We need the piece that carries gear and output bearing in a robot's large joint and fixes both to the housing. It goes in from the rear.

Datum is the rear face of a ring inside the housing. The ring has a Ø137 mm bore, is 10.8 mm thick, and has 32 holes for M5 screws on Ø147, evenly spaced. Half of these screws must hold the piece alone while the front cover is off. They reach 9.2 mm behind the datum; the other half, which also hold the cover, reach 11.2 mm. Behind the ring the room is Ø157 mm.

The bearing's outer ring is 130 mm across and 16 mm wide, from 11 mm before the datum to 5 mm behind it; the cover presses on its front face. Its inner ring and the turning parts behind it stay within Ø116 mm. The gear's fixed ring starts 48 mm behind the datum, with a Ø124 mm pilot 1.5 mm proud and 16 M8 screws on Ø140, which reach 16 mm in.

Peak torque is 1147 N m, tilting moment 650 N m. 1000 a year.

Gear and bearing must run true to each other, so their seats belong in one turned piece. 6061-T6 keeps the joint light and grows with heat as an aluminium housing does.

The nose is Ø136.94 mm and centres the case in the housing's ring. Inside it the bearing has a Ø130.02 mm seat against a shoulder of Ø118 mm, which touches only the outer ring. The nose ends 0.2 mm short of the bearing's front face, so the cover nips the bearing and not the case.

Behind the ring the body is Ø156 mm, the most that the room allows. Its 16 mm wall has space for both sets of threads: 32 M5 from the front and 16 M8 from the rear, 18.5 mm deep. Sixteen M5 screws at about 9 kN hold 16 x 9000 x 0.15 x 0.0735 = 1590 N m by friction, above the peak.

The rear bore, Ø124.02 mm, takes the gear's pilot and clears the turning cup by 4 mm a side.

The part in build123d (millimetres):

```python
"""Gear case L. The brief's datum lies at z = 20, and z runs to the rear."""

from dataclasses import dataclass
from functools import cache
from typing import NamedTuple
from build123d import *

CLOSE = 0.02  # pilots that centre the gear, and seats of outer bearing rings
SEAM_SLIP = 0.06  # large spigot in its socket
LEAD_IN = 0.4
SEAM_GAP = 1
PITCH = {3: 0.5, 4: 0.7, 5: 0.8, 6: 1, 8: 1.25, 10: 1.5, 12: 1.75, 16: 2}
HEAD_SINK = 0.2


class Screw(NamedTuple):
    d: int
    length: int
    count: int
    circle: float = 0


class Ring(NamedTuple):
    bore: float
    d: float
    width: float


class Seam(NamedTuple):
    """A spigot in a socket, held by radial screws under a rubber band."""
    spigot_d: float
    step_d: float
    band_d: float
    lap: float
    screw: Screw
    edge: float  # from the socket's rim to the screws


LARGE_SEAM = Seam(156, 166, 174, 16, Screw(5, 12, 24), 9.2)
PILOT = 2
LIP = 1.5
AIR = 1  # between parts that turn past each other
OUTER_NIP = 0.2  # the output bearing's outer ring stands this proud of its seat, more than the tolerance of its width
INNER_NIP = 0.02  # the hub's end is ground to its own bearing's measured width, so that the race clamp nips the inner ring and lies flat on the hub
TAIL_FLOAT = 0.7
ENCODER_SHIM = 0.5  # chosen from 0.1 to 1 to set the output ring's reading gap
SPRING_GAP = 1.5
BRAKE_FLANGE_T = 3
ENCODER_H = 4.5
ENCODER_RING_T = 2
ENCODER_GAP = 0.5
CARRIER_T = 5
CARRIER_RIM = (1.5, 3)
BOARD_WASHER = Ring(3.2, 6, 3)
BOARD_T = 1.6
GEAR_CASE_D, GEAR_CASE_NOSE_D, GEAR_CASE_Z = 156, 137, 20
SPLINE_PILOT_D, MOTOR_FLANGE_T, MOUNTING_SCREW = 124, 10, Screw(5, 20, 16, 147)
GROMMET_WEB = 0.7
AIR_TUBE_D = 4
ARM_AMPLIFIER = Ring(72, 104, 1.0)
AMPLIFIER_CIRCLES = (42, 63)


@dataclass(frozen=True)
class Drive:
    """One size of joint drive. z runs from front to rear."""
    tag: str
    seam: Seam
    sensor_hub_d: float
    sensor_rim_d: float
    sensor_recess: float
    spoke_w: float
    slit_w: float
    window_r: float
    amplifier: Ring
    amplifier_circle: float
    hub_screw: Screw
    dowel: Screw
    output_seal: Ring
    roller: Ring
    roller_z: float
    flange_d: float
    case_d: float
    case_rear_d: float
    case_screw: Screw
    race_clamp_t: float
    gear_size: int
    ratio: int
    gear_length: float
    cup_boss: Ring
    spline: Ring
    spline_screw: Screw
    cam_bore: float
    tube_bore: float
    tube_d: float
    tube_seal: Ring
    tail: Ring
    tail_name: str
    bundle_d: float
    shaft_seal: Ring
    ball: Ring
    ball_name: str
    spring_t: float
    spring_free: float
    stator: Ring
    winding: float
    rotor_bore: float
    lead_notch: float
    brake_d: float
    brake_t: float
    brake_screw: Screw
    motor_ring_d: float
    output_ring_d: float
    carrier_screw: Screw
    window_w: float
    board: Ring
    post_circle: float
    watts: int
    brake_torque: float
    rated: int
    peak: int
    air: bool = False

    split = property(lambda s: s.spline.d > s.case_d)
    sensor_z = property(lambda s: -SEAM_GAP - s.seam.lap)
    sensor_floor = property(lambda s: s.sensor_z + s.sensor_recess)
    roller_end = property(lambda s: s.roller_z + s.roller.width)
    hub_end = property(lambda s: s.roller_end - PILOT - INNER_NIP)
    flange_z = property(lambda s: s.roller_z + OUTER_NIP)
    flange_end = property(lambda s: s.roller_end + 3)
    gear_z = property(lambda s: s.roller_end + s.race_clamp_t)
    gear_end = property(lambda s: s.gear_z + s.gear_length)
    spline_z = property(lambda s: s.gear_end - s.spline.width)
    floor_z = property(lambda s: s.gear_end + PILOT * s.split)
    ball_z = property(lambda s: s.floor_z + s.shaft_seal.width + LIP)
    floor_end = property(lambda s: s.ball_z + s.ball.width)
    stack_z = property(lambda s: s.floor_end + AIR + s.winding)
    stack_end = property(lambda s: s.stack_z + s.stator.width)
    shield_z = property(lambda s: s.stack_end + s.winding + AIR)
    rear_ball_z = property(lambda s: s.shield_z - SPRING_GAP)
    case_end = property(lambda s: s.shield_z + PILOT)
    brake_z = property(lambda s: s.shield_z + s.ball.width + LIP)
    brake_end = property(lambda s: s.brake_z + s.brake_t)
    shaft_end = property(lambda s: s.brake_end + ENCODER_GAP + ENCODER_RING_T)
    output_ring_z = property(lambda s: s.brake_end + ENCODER_H + ENCODER_GAP)
    shim_z = property(lambda s: s.output_ring_z - ENCODER_SHIM)
    tail_z = property(lambda s: s.output_ring_z + ENCODER_RING_T + TAIL_FLOAT)
    carrier_z = property(lambda s: s.brake_z + BRAKE_FLANGE_T)
    carrier_top = property(lambda s: s.output_ring_z + CARRIER_T)
    carrier_d = property(lambda s: s.case_rear_d + 2 * CARRIER_RIM[0])
    board_z = property(lambda s: s.carrier_top + BOARD_WASHER.width)
    board_top = property(lambda s: s.board_z + BOARD_T)
    case_screw_z = property(lambda s: AIR + s.case_screw.d + HEAD_SINK)
    hub_screw_z = property(lambda s: s.sensor_floor + s.hub_screw.d + HEAD_SINK)
    ball_seat_d = property(lambda s: s.ball.d + CLOSE)
    brake_seat_d = property(lambda s: s.ball.bore - 2)
    encoder_seat_d = property(lambda s: s.ball.bore - 4)
    brake_pilot_d = property(lambda s: s.ball.d)
    ring_seat_d = property(lambda s: s.tube_d - 2)
    shim = property(lambda s: Ring(s.ring_seat_d + 0.1, s.tube_d + 2, ENCODER_SHIM))
    head_circle = property(lambda s: s.motor_ring_d + 8)
    bundle_y = property(lambda s: -s.air * (AIR_TUBE_D + GROMMET_WEB) / 2)
    air_y = property(lambda s: (s.bundle_d + GROMMET_WEB) / 2)


ARM_BOARD = Ring(24, 116, BOARD_T)
LARGE = Drive("L", LARGE_SEAM, sensor_hub_d=78, sensor_rim_d=132, sensor_recess=3, spoke_w=40, slit_w=7, window_r=6, amplifier=ARM_AMPLIFIER, amplifier_circle=AMPLIFIER_CIRCLES[1],
              hub_screw=Screw(10, 45, 8, 54), dowel=Screw(6, 40, 3, 62), output_seal=Ring(102, 116, 6), roller=Ring(90, 130, 16), roller_z=9,
              flange_d=162, case_d=GEAR_CASE_NOSE_D, case_rear_d=126, case_screw=Screw(5, 25, 16, MOUNTING_SCREW.circle), race_clamp_t=5,
              gear_size=45, ratio=160, gear_length=57, cup_boss=Ring(36, 72, 12), spline=Ring(116, 155, 19), spline_screw=Screw(8, 45, 16, 140), cam_bore=43,
              tube_bore=21, tube_d=30, tube_seal=Ring(30, 37, 4), tail=Ring(25, 32, 4), tail_name="6705", bundle_d=7.5,
              shaft_seal=Ring(45, 55, 4), ball=Ring(45, 58, 7), ball_name="6809", spring_t=0.5, spring_free=2.6,
              stator=Ring(74, 115, 45), winding=7, rotor_bore=51, lead_notch=18, brake_d=112, brake_t=16, brake_screw=Screw(3, 16, 3, 120.5),
              motor_ring_d=64, output_ring_d=49, carrier_screw=Screw(3, 35, 3, 120.5), window_w=30, board=ARM_BOARD, post_circle=84,
              watts=2000, brake_torque=6.5, rated=730, peak=1147)


class Holes(NamedTuple):
    """Like holes. Each place lies at a mouth, its z pointing out of the metal."""
    name: str
    places: list
    d: float
    depth: float
    pitch: float = 0
    through: bool = False
    counterbore: tuple = ()
    countersink: float = 0
    reamed: bool = False

    drill_d = property(lambda h: round(h.d - h.pitch + 0.01, 1))
    drill_depth = property(lambda h: h.depth + 2 * h.pitch)


def tapped(name, places, d, grip):
    return Holes(name, places, d, grip + 2 * PITCH[d], PITCH[d])


def drill(*sets):
    """Cuts sets of holes in the part that is being built."""
    for holes in sets:
        with Locations(*holes.places):
            if holes.counterbore:
                CounterBoreHole(holes.d / 2, holes.counterbore[0] / 2, holes.counterbore[1], holes.depth)
            elif holes.countersink:
                with Locations((0, 0, HEAD_SINK)):
                    CounterSinkHole(holes.d / 2, holes.countersink / 2 + HEAD_SINK, holes.depth + HEAD_SINK, 90)
            elif holes.pitch and not holes.through:
                CounterBoreHole(holes.drill_d / 2, holes.d / 2, holes.depth, holes.drill_depth)
            else:
                Hole(holes.d / 2, holes.depth)


UP, DOWN = Rot(0, 0, 0), Rot(180, 0, 0)


def circle_of(screw, z, facing=UP, start=None):
    first = 180 / screw.count if start is None else start
    return [Rot(0, 0, first + 360 * k / screw.count) * Pos(screw.circle / 2, 0, z) * facing for k in range(screw.count)]


def section(*corners, lead_in=LEAD_IN):
    """Half section of a turned piece from its corners (diameter, z), with a lead-in on every outside corner that has room for one."""
    points = [Vector(d / 2, z) for d, z in corners]
    if sum(a.cross(b).Z for a, b in zip(points, points[1:] + points[:1])) < 0:
        points.reverse()
    sides = [(p, p - a, b - p) for a, p, b in zip(points[-1:] + points, points, points[1:] + points[:1])]
    outside = [p for p, come, go in sides if p.X and come.normalized().cross(go.normalized()).Z > 0.9 and min(come.length, go.length) > 2.2 * lead_in]
    with BuildSketch(Plane.XZ) as half:
        Polygon(*points, align=None)
        if lead_in and outside:
            chamfer([v for v in half.vertices() if any((Vector(v) - p).length < 1e-6 for p in outside)], lead_in)
    return half.sketch


def mounting_places(z):
    return circle_of(MOUNTING_SCREW, z, DOWN, start=0)


def gear_case_section(s):
    roller, shoulder, bore, nose = s.roller.d + CLOSE, s.output_seal.d + 2, SPLINE_PILOT_D + CLOSE, GEAR_CASE_NOSE_D - SEAM_SLIP
    return section((roller, s.flange_z), (nose, s.flange_z), (nose, GEAR_CASE_Z), (GEAR_CASE_D, GEAR_CASE_Z), (GEAR_CASE_D, s.spline_z), (bore, s.spline_z),
                   (bore, s.gear_z), (shoulder, s.gear_z), (shoulder, s.roller_end), (roller, s.roller_end))


def gear_case_holes(s):
    return (tapped("drive screws", circle_of(s.case_screw, GEAR_CASE_Z, DOWN) + mounting_places(GEAR_CASE_Z), s.case_screw.d, s.case_screw_z + s.case_screw.length - GEAR_CASE_Z),
            tapped("spline screws", circle_of(s.spline_screw, s.spline_z), s.spline_screw.d, s.spline_screw.length - s.spline.width - MOTOR_FLANGE_T))


@cache
def make_gear_case(s):
    with BuildPart() as case:
        revolve(gear_case_section(s), Axis.Z)
        drill(*gear_case_holes(s))
    return case.part


result = make_gear_case(LARGE)
```
